Below an engraver's Y slide hangs a sprung tool holder, lifted by a micro servo. This part carries both. Datum: the lead screw's axis at the slide's front face; x right, y rearward, z up, in mm.

- Slide: lower edge at z −15, M3 threads at x −8 and 11, z −11 and 3. The 8 mm screw passes through at x 0, z 0.
- Holder: z −80 to −44 at mid-stroke, with stops 4.5 up and down. It runs on a rail 44 long, with two M3 screws 20 apart; rail and carriage are 10 high, and the holder's face is at x 25.
- Spring: axis x 30, y −6.35 (the rail's middle and the tip have the same y), upper end z −41.5, adjusted from above.
- Servo: body 22.8 high × 12.2, its middle 5.3 above the shaft, its back 18.4 behind the front of its ears; ear holes 27.8 apart, shaft at x −1, z −47.5, pointing forward; its 3 mm cable must be held.
- The housing stands 13.6 behind the slide's front face at the end of travel.
- Tip at x 38, z −107: 12 N up, 5 N sideways or lengthwise. This part may give 0.02. One a year.

The tip hangs 92 mm below the slide, so thickness decides the stiffness. Beside the servo's window only 14 mm of width is left. In 12.7 mm plate, 5 N lengthwise bends that section by 0.008 mm, even if it ran the full 92 mm. The tip stands 34 mm to the right of the section's middle, so the same force also twists it, which adds 0.009 mm at the tip: 0.017 in all, within the 0.02. A 6 mm plate would bend by about 0.07.

Outline and window are cut by laser from 6061-T6, and the working faces are milled. The servo sits in a pocket 8 mm deep from behind, which keeps its back clear of the housing.

The rail's seat is the right edge, at x 15. A lug above and a toe below stand 45 mm apart and stop the 36 mm holder after 4.5 mm each way. The lug also has an M6 thread over the spring, for the screw that sets its force. A groove in the lug's top takes the servo's cable, which a washer on that screw holds down.

Four 3.4 mm holes take the slide's screws, and a 9 mm hole lets the lead screw through.

The part in CadQuery (millimetres):

```python
"""Tool arm. Carries the servo in its window and the lift's rail on its right edge, between the lug and the toe that stop the holder."""

import cadquery as cq

SIDES = (-1, 1)
PITCH = {1.6: 0.35, 2: 0.4, 2.5: 0.45, 3: 0.5, 4: 0.7, 5: 0.8, 6: 1, 8: 1.25, 18: 1}
CORE = {1.6: 1.25, 2: 1.6, 2.5: 2.05, 3: 2.5, 4: 3.3, 5: 4.2, 6: 5, 8: 6.8, 18: 17}
CLEAR = {2: 2.4, 2.5: 2.9, 3: 3.4, 4: 4.5, 5: 5.5}
CABLE_D = 3
TOOL_ARM_T = 12.7
GUIDE_H = 10
GUIDE_Z = 17
GUIDE_PITCH = 20
SLIDE_X = (-12, 15)
SLIDE_Z = (-15, GUIDE_Z - GUIDE_H)
TOOL_ARM_SCREWS = [(x, z) for x in (-8, 11) for z in (-11, 3)]
LEAD_D = 8
HOLDER_Z = (-80, -44)
LIFT_Z = sum(HOLDER_Z) / 2
LIFT_GUIDE_HOLES = [s * GUIDE_PITCH / 2 for s in SIDES]
ECCENTRIC = 4  # the throw of the cam on the servo's shaft, which lifts the holder
TIP_STROKE = ECCENTRIC + 0.5  # each way to the holder's stops, which the cam never reaches
LUG_X, LUG_Z, TOE_X, TOE_Z = 39, (HOLDER_Z[1] + TIP_STROKE, -31.5), 30, (-89, HOLDER_Z[0] - TIP_STROKE)
NIP_X, NIP_W, NIP_DEEP = 36, 3.2, CABLE_D - 0.2  # the groove in which the adjuster's washer holds the servo's cable
SERVO_X, SERVO_Z, SERVO_RECESS = -1, -47.5, (13.2, 37, 8)
SERVO_L = 22.8
SERVO_W = 12.2
SERVO_OFFSET = 5.3
EAR_PITCH = 27.8
SPRING_X = 30


def span(middle, size):
    return middle - size / 2, middle + size / 2


SERVO_MIDDLE = SERVO_Z + SERVO_OFFSET
SERVO_PLANE = cq.Workplane("XZ", origin=(SERVO_X, 0, SERVO_MIDDLE))
SERVO_WINDOW = SERVO_PLANE.rect(SERVO_W + 0.5, SERVO_L + 0.5).extrude(TOOL_ARM_T).edges("|Y").fillet(0.5)
SERVO_POCKET = SERVO_PLANE.rect(SERVO_RECESS[0], SERVO_RECESS[1]).extrude(SERVO_RECESS[2]).edges("|Y").fillet(3)
TOOL_ARM_SERVO_HOLES = [(SERVO_X, z) for z in span(SERVO_MIDDLE, EAR_PITCH)]


def tool_arm_outline(stock=0):
    """The tool arm as (x, z); stock is left on the rail's seat and on both stops."""
    left, right = SLIDE_X
    seat, toe, lug = right + stock, TOE_Z[1] + stock, LUG_Z[0] - stock
    return [(left, SLIDE_Z[1], 1), (left, -64, 10), (6, TOE_Z[0], 4), (TOE_X, TOE_Z[0], 1), (TOE_X, toe), (seat, toe), (seat, lug), (LUG_X, lug),
            (LUG_X, LUG_Z[1]), (right, LUG_Z[1], 3), (right, SLIDE_Z[1], 1)]


def guide_hole(z, m=3, length=6):
    """A blind tapped hole in the rail's seat, with its drill point."""
    thread, core = m / 2, CORE[m] / 2
    depth = length + 3 * PITCH[m]
    return (
        cq.Workplane("XY", origin=(SLIDE_X[1], -TOOL_ARM_T / 2, z))
        .polyline([(0, 0), (0, thread), (-length, thread), (-length, core), (-depth, core), (-depth - 0.3 * CORE[m], 0)])
        .close()
        .revolve(360, (0, 0, 0), (1, 0, 0))
    )


arm = cq.Workplane("XZ").polyline([c[:2] for c in tool_arm_outline()]).close().extrude(TOOL_ARM_T)
for x, z, *r in tool_arm_outline():
    if r:
        arm = arm.edges(cq.selectors.NearestToPointSelector((x, -TOOL_ARM_T / 2, z))).fillet(r[0])

arm = arm.cut(SERVO_WINDOW).cut(SERVO_POCKET)
arm = arm.cut(cq.Workplane("XZ", origin=(NIP_X, 0, LUG_Z[1] - NIP_DEEP / 2)).rect(NIP_W, NIP_DEEP).extrude(TOOL_ARM_T))

arm = arm.cut(cq.Workplane("XZ").pushPoints(TOOL_ARM_SCREWS).circle(CLEAR[3] / 2).extrude(TOOL_ARM_T))
arm = arm.cut(cq.Workplane("XZ").circle((LEAD_D + 1) / 2).extrude(TOOL_ARM_T))
arm = arm.cut(cq.Workplane("XZ").pushPoints(TOOL_ARM_SERVO_HOLES).circle(2 / 2).extrude(TOOL_ARM_T))
for z in LIFT_GUIDE_HOLES:
    arm = arm.cut(guide_hole(LIFT_Z + z))
arm = arm.cut(cq.Workplane("XY", origin=(SPRING_X, -TOOL_ARM_T / 2, LUG_Z[0])).circle(6 / 2).extrude(LUG_Z[1] - LUG_Z[0]))

result = arm
```
